- Carries the sockets and antennas at a drone's tail and protects them in a crash; 3,000 a year.
- Datum: floor plate's top, midway between two posts; y aft, z up, in mm.
- Posts, 5 across and 30.5 long, at x ±12.5, y 0, with a plate above and below.
- XT60 socket, 15.6 x 8.2, screws 20.5 apart, at (y 19.8, z 34.8); plugged by hand every flight.
- SMA socket, body 4 across, screws 12 apart, at (22.2, 16.4). Both face aft, 40 degrees above level.
- Crosswise dipole, barrel 4 across, at (29, 5), fitted from below.
- A satellite receiver's holder, 23 wide, on two M3 screws from the sides at (38.5, 5).
- Battery leads and antenna cables run forward through the middle.
- Blade tips pass 21.5 from the centre line at y 36.

One soft piece can grip the posts, hold both sockets and bend in a crash, so this is a TPU moulding. The sockets face the same way, and the mould opens along that direction and forms both seats. Slides shape the cheeks.

Two sleeves, 8 mm across, slip over the posts. Their bores narrow from 5.3 mm at the bottom to 4.8 mm at the top, so the mount goes on easily and grips the last 12 mm. Two loose tapered cores form them. The plates above and below keep the mount from riding up when the plug is pulled.

The XT60 pocket has 0.15 mm of play on each side. Tapping screws bite into 1.7 mm pilot holes, 9 mm deep; those of the SMA socket have bosses behind its 4.5 mm wall.

Two arms, 5 mm thick and 23 mm apart, reach aft to the receiver's holder. The dipole snaps up through 2.6 mm slots into 3.7 mm bores. At most 17.8 mm from the centre line, the mount clears the blades.

The model, in build123d:

```python
"""Tail mount, drawn in the whole drone's coordinates: the brief's datum lies at y 112.5, z 5.5."""

import math
from build123d import *

PLATE_T = 3
ARM_T = 7.5
STANDOFF_L = 20
Z_BOTTOM = 2.5
Z_ARM = Z_BOTTOM + PLATE_T
Z_MIDDLE = Z_ARM + ARM_T
Z_DECK = Z_MIDDLE + PLATE_T
Z_TOP = Z_DECK + STANDOFF_L
TALL = Z_TOP - Z_ARM
M3_CLEAR = 3.2
M3_HEAD_ROOM = 6.2
TAPPING_PILOT = 1.7
TAPPING_DEPTH = 9
TAPPING_BOSS = 5.4
SOFT_GRIP = 0.3
POST_X = 12.5
TAIL_POST_Y = 112.5
RAKE = 40  # of the antenna and the battery socket, above level
TAIL_X, SLEEVE_D, TAIL_ARM_IN = 16.5, 8, 11.5
XT_AT, XT_FACE_H, XT_UNDER, XT_BAND, XT_BAND_W = (132.3, 40.3), 12, 13.5, 1, 20
FLUTE_X, FLUTE_W, FLUTE_DEPTH, FLUTE_L = 3.5, 3.3, 0.4, 10
XT_W = 15.6
XT_H = 8.2
XT_SCREWS = 20.5
SMA_AT, SMA_BLOCK_W, SMA_BELOW, SMA_WALL = (134.7, 21.9), 27, 8.3, 4.5
SMA_SCREWS = 12
SMA_BODY_D = 4
TAIL_ARM_H, CHEEK_FOOT_Y, HINGE_Y, DIPOLE_Y, HINGE_SPOT = 10, 129.5, 151, 141.5, 1.5
Z_HINGE = Z_ARM + TAIL_ARM_H / 2
GUSSET, GUSSET_X = [(114.5, Z_ARM), (127.5, Z_ARM), (127.5, 14), (124.5, 20), (121, 20), (119.5, 13)], 17.8
DIPOLE_BARREL = 4
DIPOLE_SLOT, DIPOLE_MOUTH = 2.6, 4.4  # it snaps up into a slot under each arm
SLEEVE_NOTCH_X, SLEEVE_NOTCH_Y, SLEEVE_NOTCH_Z = 15, 117, 27  # sets the sleeve's upper end off from the cheek
SLEEVE_MOUTH, SLEEVE_GRIP = 5.3, 4.8  # the cored bores narrow upward, and grip the standoffs at the top


def outline(corners, plane=Plane.XY):
    """A face bounded by straight lines through corners (x, y) or (x, y, radius)."""
    points = [Vector(c[0], c[1]) for c in corners]
    runs = []
    for k, corner in enumerate(corners):
        here, radius = points[k], corner[2] if len(corner) > 2 else 0
        back, on = (points[k - 1] - here).normalized(), (points[(k + 1) % len(points)] - here).normalized()
        half = math.radians(back.get_angle(on)) / 2
        if radius:
            tangent = radius / math.tan(half)
            runs.append([here + back * tangent, here + (back + on).normalized() * (radius / math.sin(half) - radius), here + on * tangent])
        else:
            runs.append([here])
    with BuildSketch() as sketch:
        with BuildLine():
            for run, following in zip(runs, runs[1:] + runs[:1]):
                if len(run) == 3:
                    ThreePointArc(*run)
                Line(run[-1], following[0])
        make_face()
    face = sketch.face()
    return plane * (face if face.normal_at().Z > 0 else -face)


def both_sides(half):
    """The corners of a left half, followed by their mirror images."""
    return list(half) + [(-c[0], *c[1:]) for c in reversed(half) if c[0]]


def pair(x, y):
    return [(x, y), (-x, y)]


def side(x):
    """The plane of a side view at x: y to the right, z up."""
    return Plane.YZ.offset(x)


def raked(at):
    """A face of the tail through (y, z), square to the antenna; its y points down the slope."""
    return Plane((0, *at), x_dir=(1, 0, 0), z_dir=(0, math.cos(math.radians(RAKE)), math.sin(math.radians(RAKE))))


def on_rake(at, out, down):
    point = raked(at).from_local_coords((0, down, out))
    return point.Y, point.Z


TAIL_POST_HOLES = pair(POST_X, TAIL_POST_Y)


def down_to(point, z):
    """From a point (y, z) forward along the rake, to height z."""
    return point[0] - (point[1] - z) / math.tan(math.radians(RAKE)), z


Z_TAIL_ARM = Z_ARM + TAIL_ARM_H
XT_TOP, XT_CHIN, XT_THROAT = on_rake(XT_AT, 0, -XT_FACE_H / 2), on_rake(XT_AT, 0, XT_FACE_H / 2), on_rake(XT_AT, -XT_UNDER, XT_FACE_H / 2)
XT_POCKET, XT_PLAY = 17, 0.15
TAIL_ROOM = [(TAIL_POST_Y - SLEEVE_D, Z_ARM), (HINGE_Y + 10, Z_ARM), (HINGE_Y + 10, Z_TAIL_ARM + 1), on_rake(SMA_AT, 1.5, SMA_BELOW), on_rake(SMA_AT, -SMA_WALL, SMA_BELOW),
             on_rake(SMA_AT, -SMA_WALL, -19), (TAIL_POST_Y - SLEEVE_D, on_rake(SMA_AT, -SMA_WALL, -19)[1])]
RIB_FOOT = (TAIL_POST_Y + SLEEVE_D / 2, Z_ARM)
TAIL_RIB = [(TAIL_POST_Y, Z_ARM), RIB_FOOT, on_rake(SMA_AT, -SMA_WALL, raked(SMA_AT).to_local_coords(Vector(0, *RIB_FOOT)).Y), TAIL_ROOM[5], (TAIL_POST_Y, TAIL_ROOM[5][1])]
DIPOLE_WAY = [(DIPOLE_Y + y, z) for y, z in both_sides([(DIPOLE_MOUTH / 2, Z_ARM), (DIPOLE_SLOT / 2, Z_ARM + 1.8), (DIPOLE_SLOT / 2, Z_HINGE)])]

band = on_rake(XT_AT, 0, -XT_FACE_H / 2 - XT_BAND)
sma_foot = on_rake(SMA_AT, 0, SMA_BELOW)
arm_end = [(HINGE_Y + 1.5, Z_ARM), (HINGE_Y + 4.5, Z_HINGE, 2), (HINGE_Y + 1.5, Z_TAIL_ARM)]
with BuildPart() as tail:
    extrude(outline([(TAIL_POST_Y, Z_ARM), *arm_end, (CHEEK_FOOT_Y, Z_TAIL_ARM), XT_THROAT, XT_CHIN, XT_TOP, down_to(XT_TOP, Z_TOP), (TAIL_POST_Y, Z_TOP)], side(0)), TAIL_X, both=True)
    extrude(outline([down_to(band, Z_TOP), (band[0] - 6, Z_TOP), XT_TOP, band], side(0)), XT_BAND_W / 2, both=True)
    extrude(outline([down_to(sma_foot, Z_HINGE), sma_foot, on_rake(SMA_AT, 0, -11), on_rake(SMA_AT, -10, -11)], side(0)), SMA_BLOCK_W / 2, both=True)
    extrude(outline(GUSSET, side(0)), GUSSET_X, both=True)
    extrude(outline(TAIL_ROOM, side(0)), TAIL_ARM_IN, both=True, mode=Mode.SUBTRACT)
    with BuildSketch(Plane.XY.offset(SLEEVE_NOTCH_Z)):
        with Locations(*pair(TAIL_X, TAIL_POST_Y)):
            Rectangle(2 * (TAIL_X - SLEEVE_NOTCH_X), 2 * (SLEEVE_NOTCH_Y - TAIL_POST_Y))
    extrude(amount=Z_TOP - SLEEVE_NOTCH_Z, mode=Mode.SUBTRACT)
    with BuildSketch(Plane.XY.offset(Z_ARM)):
        with Locations(*TAIL_POST_HOLES):
            Circle(SLEEVE_D / 2)
    extrude(amount=TALL)
    for hand in (1, -1):
        extrude(outline(TAIL_RIB, side(hand * POST_X)), -hand * SLEEVE_D / 2)
    with BuildSketch(raked(XT_AT)):
        RectangleRounded(XT_W + 2 * XT_PLAY, XT_H + 2 * XT_PLAY, 1)
    extrude(amount=-XT_POCKET, mode=Mode.SUBTRACT)
    with Locations(*[raked(XT_AT) * Pos(*at) for at in pair(XT_SCREWS / 2, 0)]):
        Hole(TAPPING_PILOT / 2, TAPPING_DEPTH)
    with BuildSketch(raked(XT_AT)):
        with Locations(*pair(FLUTE_X, -XT_FACE_H / 2 - XT_BAND)):
            Rectangle(FLUTE_W, 2 * FLUTE_DEPTH)
    extrude(amount=-FLUTE_L, mode=Mode.SUBTRACT)
    with BuildSketch(raked(SMA_AT)):
        with Locations(*pair(SMA_SCREWS / 2, 0)):
            Circle(TAPPING_BOSS / 2)
    extrude(amount=-TAPPING_DEPTH)
    with Locations(raked(SMA_AT)):
        Hole(SMA_BODY_D / 2 + 0.2, SMA_WALL)
        with Locations(*pair(SMA_SCREWS / 2, 0)):
            Hole(TAPPING_PILOT / 2, TAPPING_DEPTH)
    with Locations(side(0) * Pos(DIPOLE_Y, Z_HINGE)):
        Hole((DIPOLE_BARREL - SOFT_GRIP) / 2)
    extrude(outline(DIPOLE_WAY, side(0)), TAIL_X, both=True, mode=Mode.SUBTRACT)
    with Locations(side(TAIL_X) * Pos(HINGE_Y, Z_HINGE), side(-TAIL_X) * Pos(HINGE_Y, Z_HINGE) * Rot(0, 180, 0)):
        CounterBoreHole(M3_CLEAR / 2, M3_HEAD_ROOM / 2, HINGE_SPOT, TAIL_X)
    with Locations(*[(x, y, Z_ARM) for x, y in TAIL_POST_HOLES]):
        Cone(SLEEVE_MOUTH / 2, SLEEVE_GRIP / 2, TALL, align=(Align.CENTER, Align.CENTER, Align.MIN), mode=Mode.SUBTRACT)

result = tail.part
```
